Seal the glass door pane of a vacuum drying oven against its chamber. The seal has to work at a light push, before there is any vacuum, and then carry the full air load.

Distances out count from the chamber's inner wall face, distances forward from the seat:

- Chamber mouth: 419 x 356, corner radius 40. The 3 mm wall stands 7.5 mm forward of the seat.
- Steel seat: 20 mm out.
- Painted cabinet front: 0.5 mm behind the seat, from 21.5 mm out. Cover the gap before it.
- Pane: flat, 15.5 mm forward when shut, and at least 20.5 mm out. Four springs press it on with 288 N. It can follow inward by 2 mm.

Under vacuum, air adds 17 kN. The wall reaches 260 °C, and water and ethanol vapour reach the seal. Users pull it off for washing. 1,500 a year; only low-cost tools.

A thin lip seals at a light push, and two beads carry the 17 kN.

- **Lip.** It tapers from 1.4 to 1 mm, leans outward at 45° and stands 2 mm higher than the beads. The pane folds it first. Outside air then gets under the lip and presses it on the glass.
- **Beads, radius 2.4 mm.** One lies over the wall's inner edge, the other over the steel seat. Together they are about 3,000 mm long, so they carry 17,000 / 3,000 = 5.7 N/mm.
- **Groove, 2.7 mm wide.** It grips the 3 mm wall by squeeze alone, so the gasket pulls off by hand.
- **Base.** It reaches 27 mm out and covers the gap round the seat.

Silicone stays elastic in heat that hardens common rubbers, though its life needs a test. It is compression moulded as a closed ring, with no joint to leak. A split ring in the mould frees the space under the lip.

The model, in CadQuery:

```python
"""Gasket. The thin lip leans outward, so that it folds easily and the air presses it on the pane; two beads carry the pane."""

import cadquery as cq

CHAMBER_W = 419
CHAMBER_H = 356
CHAMBER_R = 40
WALL = 3
RIM = 8
SEAT_Y = -0.5
GASKET_OUT, GASKET_IN, GASKET_H, BEAD_R = 27, 3, 16, 2.4
LIP_H, LIP_ROOT, LIP_TIP = 18, 9, 0.7  # the shut pane folds the lip down to GASKET_H

grip, groove, crown, lip = 0.15, RIM + SEAT_Y, GASKET_H + SEAT_Y - BEAD_R, LIP_H + SEAT_Y
tip = LIP_ROOT + lip - crown
bead_in, bead_out = 2.7 - GASKET_IN, 6

rim = (
    cq.Workplane("XY")
    .rect(CHAMBER_W - 2 * CHAMBER_R, CHAMBER_H - 2 * CHAMBER_R)
    .offset2D(CHAMBER_R)
)
section = (
    cq.Workplane("XZ", origin=(CHAMBER_W / 2, 0, 0))
    .moveTo(17, crown)
    .lineTo(LIP_ROOT + 2, crown)
    .lineTo(tip + LIP_TIP, lip - LIP_TIP)
    .lineTo(tip, lip)
    .lineTo(LIP_ROOT, crown)
    .lineTo(bead_out + BEAD_R, crown)
    .threePointArc((bead_out, crown + BEAD_R), (bead_out - BEAD_R, crown))
    .lineTo(bead_in + BEAD_R, crown)
    .threePointArc((bead_in, crown + BEAD_R), (bead_in - BEAD_R, crown))
    .lineTo(-GASKET_IN, crown)
    .lineTo(-GASKET_IN, 0)
    .lineTo(grip, 0)
    .lineTo(grip, groove)
    .lineTo(WALL - grip, groove)
    .lineTo(WALL - grip, 0)
    .lineTo(GASKET_OUT, 0)
    .lineTo(GASKET_OUT, crown - 10)
    .tangentArcPoint((-10, 10))
    .close()
)
gasket = section.sweep(rim, transition="right")

result = gasket
```
